This block joins two horizontal plates, 52 mm apart, beside a folding rotor arm, and stops the arm at both ends of its swing.

Datum is the arm's vertical pivot. The hull wall's inner face lies 30.5 mm inboard; the wall comes from amidships and ends 90 mm short of the pivot. The arm's root is 50 mm wide and centred on the pivot. Open, the arm points outward and away from amidships, 43.2 degrees from the cross direction, and its tail reaches 98 mm behind the pivot. Folded, it has swung 100 degrees back toward the hull. The open arm must stand 0.5 mm clear, so that its lock pin always enters.

At full thrust the root pushes the upper plate up with 4.0 kN at the pivot and the lower one down with 3.4 kN, 80 mm inboard along the arm. Folding is by hand. Stay within 60 mm inboard and 148 mm toward amidships. 200 a year, outdoors.

The plates need a stiff spacer that is fixed to the wall, and the arm needs two stop faces placed exactly. One piece of 6061, milled from bar to the full 52 mm height, does both.

The body is 26.5 mm wide and lies flat on the wall. Two 6.6 mm holes pass M6 screws from the upper plate into threads in the lower one, a reamed hole between them holds the dowels that line the plates up, and two M5 threads face the wall.

From the body a 5 mm finger runs on beside the open arm, with its face 25.5 mm from the arm's axis. That gives the 0.5 mm of play. The finger's end is cut to the angle of the folded arm and stops it there. The push comes at 10 degrees to the finger's length, and even that bends the finger more than it squeezes it. A hand's 100 N at the rotors, 450 mm from the pivot, becomes 1.4 kN at the finger's end, 33 mm from the pivot. The cross part, 0.24 kN, acts 35 mm from the finger's root and bends its 52 x 5 mm section to 38 MPa; the rest squeezes it to 5 MPa. Together that is under a fifth of the 240 MPa at which 6061-T6 yields. A 12 mm radius joins it to the body.

The model, in build123d:

```python
"""Short fold block.

The origin lies on the wall's inner face, 30.5 inboard of the pivot and 107 toward amidships, at half the block's height; x points outboard, and y away from amidships.
"""

import math
from build123d import *

HIGH = (Align.CENTER, Align.CENTER, Align.MAX)
SIDES = (-1, 1)
PITCH = {3: 0.5, 4: 0.7, 5: 0.8, 6: 1.0, 8: 1.25, 10: 1.0}  # ISO metric coarse, and fine for M10
CLEAR = {3: 3.4, 4: 4.5, 5: 5.5, 6: 6.6, 8: 8.4}  # ISO 273 medium, and fine for M8


def polar(r, angle):
    return (r * math.cos(math.radians(angle)), r * math.sin(math.radians(angle)))


ROTOR_X, ROTOR_Y = 525, 830
PIVOT_X, PIVOT_Y = 197, 522
ARM_ANGLE = math.degrees(math.atan2(ROTOR_Y - PIVOT_Y, ROTOR_X - PIVOT_X))
SHORT_FOLD = 100


def beside_arm(along, across=0, swung=0):
    """Plan point, counted from the aircraft's middle: so far from the pivot along the arm, and across it toward the hull's side."""
    a, b = polar(along, ARM_ANGLE - swung), polar(across, ARM_ANGLE - swung - 90)
    return (PIVOT_X + a[0] + b[0], PIVOT_Y + a[1] + b[1])


YOKE_GAP = 52
SHEET = 1.5
HULL_X = 168
INNER_X = HULL_X - SHEET
BLOCK_X, BLOCK_Y = 140, 390
BLOCK_SCREWS = [(153, 399), (153, 431)]
BLOCK_SIDE_Y, BLOCK_SIDE_Z = 415, 14  # two screws through the hull's wall
BLOCK_DOWEL = (146.5, 415)
DOWEL_D = 6
ROOT_W = 50
TAIL_PLAY, STOP_W = 0.5, 5  # the open arm stands clear of its stop, so that the lock pin always goes in; width of the stop for the folded arm


def facing(at, normal):
    return Plane(at, z_dir=normal).location


def holes(places, d, depth):
    """Plain holes that go in along -z of each place."""
    with Locations(*places):
        Cylinder(d / 2, depth, align=HIGH, mode=Mode.SUBTRACT)


def tapped(places, d, depth):
    """Blind threads, with three pitches of core hole beyond them."""
    holes(places, d, depth)
    holes(places, round(d - PITCH[d], 1), depth + 3 * PITCH[d])


def on_top(points, z):
    return [Location((x, y, z)) for x, y in points]


DOWEL_PRESS = DOWEL_D - 0.02


def block_outline(fold):
    """One face stops the open arm's tail, the short one at the tip stops the folded arm; both meet the root sleeve."""
    turn = math.radians(fold)
    meets = lambda across: (ROOT_W / 2 * math.cos(turn) - across) / -math.sin(turn)  # along the folded arm
    tip = [beside_arm(meets(ROOT_W / 2 + TAIL_PLAY + out), ROOT_W / 2, fold) for out in (0, STOP_W)]
    slope = math.tan(math.radians(ARM_ANGLE))
    back = lambda point, x: (x, point[1] - (point[0] - x) * slope)
    return [(BLOCK_X, BLOCK_Y), (INNER_X, BLOCK_Y), back(tip[1], INNER_X), tip[1], tip[0], back(tip[0], BLOCK_X)]


def in_block(points):
    return [(x - INNER_X, y - BLOCK_SIDE_Y) for x, y in points]


fold = SHORT_FOLD

outline = in_block(block_outline(fold))
with BuildPart() as block:
    with BuildSketch() as sketch:
        Polygon(*outline, align=None)
        fillet(sketch.vertices().sort_by_distance((*outline[2], 0))[0], 12)
    extrude(amount=YOKE_GAP / 2, both=True)
    holes(on_top(in_block(BLOCK_SCREWS), YOKE_GAP / 2), CLEAR[6], YOKE_GAP)
    holes(on_top(in_block([BLOCK_DOWEL]), YOKE_GAP / 2), DOWEL_PRESS, YOKE_GAP)
    tapped([facing((0, 0, s * BLOCK_SIDE_Z), (1, 0, 0)) for s in SIDES], 5, 12)

result = block.part
```
